The operator's controls sit on top of the tractor's cabinet, on a surface that slopes by 4 degrees. Design it, 100 a year. It carries an emergency stop with a 40 mm mushroom, a reset button, a start button, a key switch and a 20 × 4 display.

Dimensions run forward from the middle of the rear edge. The cabinet is 440 mm wide and 147 mm deep in the middle, bowed to 880 mm with 12 mm corners, and its edge should be covered. The frame below has M4 nuts at 14 and 104 mm, 209 mm either side. It is open for devices over 84 × 126 mm round (62, ±136) and over 64 × 106 mm round (97, 0).

A 45 mm mast rises at 37 mm. The switches follow IEC 60947-5-1 for 22 mm, with blocks 40 × 30 mm behind. The display's bezel is 39.5 × 96.8 mm, its board holes 55 × 93 mm apart. Hands press it all day.

Everything here is an outline with holes, so it is one laser-cut sheet: 2 mm 5052 aluminium, coated, which doesn't rust where hands wear the coat. It follows the cabinet's outer plan and covers the skin's edge at the sides and at the front. The cabinet's 147 mm are level and the sheet slopes, so a sheet 147 mm deep would end at 146.5 mm on its underside and leave 0.5 mm of the edge bare. The bow therefore lies 0.5 mm further forward, at 147.5 mm along the sheet.

Stop and reset are on the right, 62 mm apart. With a 40 mm mushroom and a reset head of about 30 mm, 27 mm stays free between them, room for a finger to press reset alone. A hand about 100 mm wide that strikes the stop can still touch reset, whose head begins 47 mm from the stop's middle, but reset does nothing while the stop is latched. Start and key are on the left, 43 mm apart, which leaves 13 mm between their 30 mm blocks. All four holes are 22.3 mm and lie over the frame's openings.

The display's window has 0.3 mm round the bezel. Four 4.2 mm holes take pressed-in standoffs, so none of the display's screws shows from above.

The mast's hole is 47 mm, so the panel stays clear of the tube. Four 4.5 mm holes take the M4 screws.

CAD program (CadQuery, mm):

```python
"""Button panel."""

from math import asin, atan2, cos, hypot, pi, sin
import cadquery as cq

SIDES = (1, -1)  # left, right
THIN = 2
CLEAR = {3: 3.4, 4: 4.5, 5: 5.5, 6: 6.6, 8: 9}  # ISO 273 clearance holes
HALF = 220
NOSE_X, NOSE_R, NOSE_CORNER = 312, 880, 12
BOW_FLAT = 3  # between a bow and its corner
TOWER_X = 165
SLOPE_REACH = 0.5  # added to the depth, so that the sloping sheet's underside covers the skin's front edge
BUTTON_HOLE = 22.3  # IEC 60947-5-1
STOP_AT, RESET_AT, START_AT, KEY_AT = (75, -160), (75, -98), (55, 135), (55, 178)
LCD_AT = (97, 0)
LCD_BEZEL = (39.5, 96.8)
LCD_PITCH = (55, 93)
PANEL_SCREWS = [(x, s * 209) for s in SIDES for x in (14, 104)]
MAST_X = 202
MAST_HOLE = 46


def corners(centre, w, h):
    return [(centre[0] + a * w / 2, centre[1] + b * h / 2) for a in SIDES for b in SIDES]


def bowed(plane, start, apex, bow, corner):
    """Plan of the body from x = start to a bowed end with round corners."""
    angle = asin((HALF - corner) / hypot(bow - corner, BOW_FLAT)) - atan2(BOW_FLAT, bow - corner)
    ax, ay = apex - bow + bow * cos(angle), bow * sin(angle)
    bx, by = ax - BOW_FLAT * sin(angle), ay + BOW_FLAT * cos(angle)
    x, y = bx - corner * cos(angle), by - corner * sin(angle)  # centre of the corner
    middle = (angle + pi / 2) / 2
    cx, cy = x + corner * cos(middle), y + corner * sin(middle)
    dx, dy = x, y + corner
    return (
        plane.moveTo(start, -dy)
        .lineTo(dx, -dy)
        .threePointArc((cx, -cy), (bx, -by))
        .lineTo(ax, -ay)
        .threePointArc((apex, 0), (ax, ay))
        .lineTo(bx, by)
        .threePointArc((cx, cy), (dx, dy))
        .lineTo(start, dy)
        .close()
    )


panel = (
    bowed(
        cq.Workplane("XY", origin=(0, 0, -THIN)),
        0, NOSE_X - TOWER_X + SLOPE_REACH, NOSE_R, NOSE_CORNER,
    )
    .extrude(THIN)
    .faces(">Z")
    .workplane(origin=(0, 0, 0))
    .pushPoints([STOP_AT, RESET_AT, START_AT, KEY_AT])
    .hole(BUTTON_HOLE)
    .pushPoints([(MAST_X - TOWER_X, 0)])
    .hole(MAST_HOLE + 1)
    .pushPoints(PANEL_SCREWS)
    .hole(CLEAR[4])
    .pushPoints([LCD_AT])
    .rect(LCD_BEZEL[0] + 0.6, LCD_BEZEL[1] + 0.6)
    .cutThruAll()
    .pushPoints(corners(LCD_AT, *LCD_PITCH))
    .hole(4.2)  # clinch standoffs
)

result = panel
```
